- Last gear of the drive that tilts a welding torch; it is also one of the tilting link's two pivots.
- Datum: the wrist's middle plane; distances run outward along the tilt axis.
- Link: side face at 25, with a 30 mm recess down to 23. In its floor, at radius 10: three M5 threads at 120, 180 and 240° and a 5 mm dowel hole at 0°.
- Ball bearing 30 × 42 × 7 from 28 to 35, then a 0.5 mm shim.
- Mating gear: module 1, 20°, 43 teeth, shift −0.4, from 35.5 to 45.5; centres 57.5 apart; ratio 43 to 72.
- Room: a pocket of 78 mm diameter, from 35 to a cover at 48.
- 30 N m peak, both ways. No weight holds the flanks together, so run-out shows at the torch.
- Greased. 1,000 a year.

Run-out matters more here than hardness. The wheel is turned from 42CrMo4 bar tempered to 30 HRC, its journal is ground, and the teeth are hobbed last on that journal. Nothing is quenched afterwards, so nothing distorts.

Wheel and pivot are one piece. A 30 mm journal passes through the bearing into the link's recess, and a 33 mm shoulder bears on the shim. The 72 teeth have a shift of +0.4 to suit the mating gear and are 8.5 wide. At 30 N m they carry 30 / 0.036 = 833 N. The 74.8 mm tip circle clears the pocket.

Three M5 screws clamp the wheel to the link, with heads sunk 5.5 mm so that the face stays flat under the cover. A 5 mm dowel backs up their grip. If it alone took the torque, it would see 153 MPa in shear.

The part in build123d (millimetres):

```python
"""Bend wheel."""

import math
from collections import namedtuple
from functools import cache
from build123d import *

LEAD_IN, PIN_LEAD_IN = 0.5, 0.3  # chamfer at seats and shaft ends, and at pin holes
SNUG = 0.01
SHIM_T = 0.5  # between the ball bearing and the wheel's shoulder; picked to preload the link's two bearings lightly
PRESSURE_ANGLE = 20
BACKLASH = 0.025  # in modules, taken off each tooth: room for run-out, the place of the bores and the mating gear's growth in hardening
DRILL_POINT, JIG_POINT = 140, 118
PITCH = {3: 0.5, 4: 0.7, 5: 0.8, 6: 1, 8: 1.25, 10: 1.5, 12: 1.75, 14: 1.5, 16: 2, 20: 1.5}  # M14 and M20 are fine
Z = Vector(0, 0, 1)
Holes = namedtuple("Holes", "kind d depth out at through point", defaults=(DRILL_POINT,))  # at: the mouths; out: the way they face
Turned = namedtuple("Turned", "outer inner edge", defaults=((), LEAD_IN))  # (diameter, z) points, z rising
Gear = namedtuple("Gear", "module teeth shift z0 z1")


def drilled(d, depth, out, at, through=True):
    return Holes("drilled", d, depth, out, at, through)


def reamed(d, depth, out, at, through=False):
    return Holes("reamed", d, depth, out, at, through)


def sunk(d, depth, out, at, through=False):
    """A counterbore, spot face or free opening."""
    return Holes("sunk", d, depth, out, at, through)


def polar(r, angle, centre=(0, 0)):
    return centre[0] + r * math.cos(math.radians(angle)), centre[1] + r * math.sin(math.radians(angle))


def at_z(z, points):
    return [(x, y, z) for x, y in points]


def steps(z, *rest):
    """Diameters one after another from z: (diameter, where it ends)."""
    starts = [z, *(end for _, end in rest)]
    return [point for (d, end), start in zip(rest, starts) for point in ((d, start), (d, end))]


def contour(shape):
    """Half the section of a turned piece as (radius, z) points, its square outer corners chamfered."""
    inner = list(shape.inner) or [(0, shape.outer[0][1]), (0, shape.outer[-1][1])]
    ring = [Vector(d / 2, z) for d, z in list(shape.outer) + inner[::-1]]
    points = []
    for before, corner, after in zip(ring[-1:] + ring, ring, ring[1:] + ring[:1]):
        a, b = before - corner, after - corner
        if shape.edge and corner.X and min(a.length, b.length) > 0.3 and b.normalized().cross(a.normalized()).Z > 0.98:
            size = min(shape.edge, 0.4 * a.length, 0.4 * b.length)
            points += [corner + a.normalized() * size, corner + b.normalized() * size]
        else:
            points.append(corner)
    return [(p.X, p.Y) for p in points]


def half_section(points):
    """The face through (radius, z) points; a third number rounds that corner."""
    with BuildSketch(Plane.XZ) as section:
        with BuildLine():
            Polyline(*[p[:2] for p in points], close=True)
        make_face()
        for r, z, size in (p for p in points if len(p) == 3):
            fillet(section.vertices().sort_by_distance((r, z, 0))[0], size)
    return section.sketch.face()


def turn(shape):
    revolve(half_section(contour(shape)), Axis.Z)


def pilot(holes):
    """Diameter and full depth of the drill that starts a hole."""
    if holes.kind == "tapped":
        return holes.d - PITCH[holes.d], holes.depth + (0 if holes.through else 3 * PITCH[holes.d])
    if holes.kind == "reamed":
        return round(holes.d - 0.2, 1), holes.depth + (0 if holes.through else 0.5 if holes.point == JIG_POINT else 1)
    return holes.d, holes.depth


HEAD_SUNK = 0.3  # a countersunk head under the face


def sink_diameter(holes):
    return round(2.24 * (holes.d - 0.5) + 2 * HEAD_SUNK, 2)


def drill(*tables):
    """Cuts the holes into the piece that is being built."""
    for holes in tables:
        r, (core, deep) = holes.d / 2, pilot(holes)
        mouth = {"bored": LEAD_IN, "reamed": PIN_LEAD_IN, "countersunk": sink_diameter(holes) / 2 - r}.get(holes.kind, 0)
        pointed = not holes.through and holes.kind in ("tapped", "drilled", "reamed")
        points = [(0, 0), (r + mouth, 0), *([(r, -mouth)] if mouth else []), (r, -holes.depth)]
        if deep > holes.depth:
            points += [(core / 2, -holes.depth), (core / 2, -deep)]
        points.append((0, -deep - pointed * core / 2 / math.tan(math.radians(holes.point / 2))))
        cutter = Solid.revolve(half_section(points), 360, Axis.Z)
        with Locations(*[Plane(p, z_dir=holes.out).location * Rot(0, 0, 37) for p in holes.at]):
            add(cutter, mode=Mode.SUBTRACT)


def tip_diameter(gear):
    return gear.module * (gear.teeth + 2 + 2 * gear.shift)


def flank(module, teeth, shift, r):
    """Half the angle, in degrees, that an involute tooth takes up at radius r."""
    alpha, pitch_r = math.radians(PRESSURE_ANGLE), module * teeth / 2
    roll = math.acos(min(1, pitch_r * math.cos(alpha) / r))
    thickness = module * (math.pi / 2 + 2 * shift * math.tan(alpha) - BACKLASH)
    return math.degrees(thickness / (2 * pitch_r) + math.tan(alpha) - alpha - math.tan(roll) + roll)


def cut_teeth(gear):
    """Cuts spur teeth into the blank that is being built; a tooth stands on +x."""
    tip = tip_diameter(gear) / 2
    root = tip - 2.25 * gear.module
    foot = max(root, gear.module * gear.teeth / 2 * math.cos(math.radians(PRESSURE_ANGLE)))
    side = [(r, flank(*gear[:3], r)) for r in (foot, (foot + tip) / 2, tip + 0.05)]
    edges = []
    for k in range(gear.teeth):
        here, there = 360 * k / gear.teeth, 360 * (k + 1) / gear.teeth
        rise, fall = ([polar(r, here + way * a) for r, a in side] for way in (-1, 1))
        floor = [fall[0], polar(foot, there - side[0][1])]
        if foot > root:
            floor[1:1] = [polar(root, here + side[0][1]), polar(root, there - side[0][1])]
        edges += [Edge.make_three_point_arc(*rise), Edge.make_line(rise[2], fall[2]), Edge.make_three_point_arc(*fall[::-1])]
        edges += [Edge.make_line(a, b) for a, b in zip(floor, floor[1:])]
    gaps = Face(Wire.make_circle(tip + 1), [Wire(edges)])
    extrude(Plane.XY.offset(gear.z0) * gaps, gear.z1 - gear.z0, dir=Z, mode=Mode.SUBTRACT)


POCKET_Y = 35
WRIST_WHEEL = Gear(1, 72, 0.4, 36.5, 45)
TILT_HALF = 25
BEND_SCREWS, BEND_DOWEL = [polar(10, a) for a in (120, 180, 240)], [polar(10, 0)]
BEND_WHEEL_BLANK = Turned(steps(TILT_HALF - 2, (30 + SNUG, POCKET_Y + SHIM_T), (33, WRIST_WHEEL.z0), (tip_diameter(WRIST_WHEEL), WRIST_WHEEL.z1)), edge=0.3)
BEND_WHEEL_HOLES = [drilled(5.5, 22, Z, at_z(WRIST_WHEEL.z1, BEND_SCREWS)), sunk(9, 5.5, Z, at_z(WRIST_WHEEL.z1, BEND_SCREWS)),
                    reamed(5, 22, Z, at_z(WRIST_WHEEL.z1, BEND_DOWEL), True), sunk(6, 10, Z, at_z(WRIST_WHEEL.z1, BEND_DOWEL))]  # the dowel sits in the journal, below its counterbore


@cache
def make_bend_wheel():
    with BuildPart() as wheel:
        turn(BEND_WHEEL_BLANK)
        drill(*BEND_WHEEL_HOLES)
        cut_teeth(WRIST_WHEEL)
    return wheel.part


result = make_bend_wheel()
```
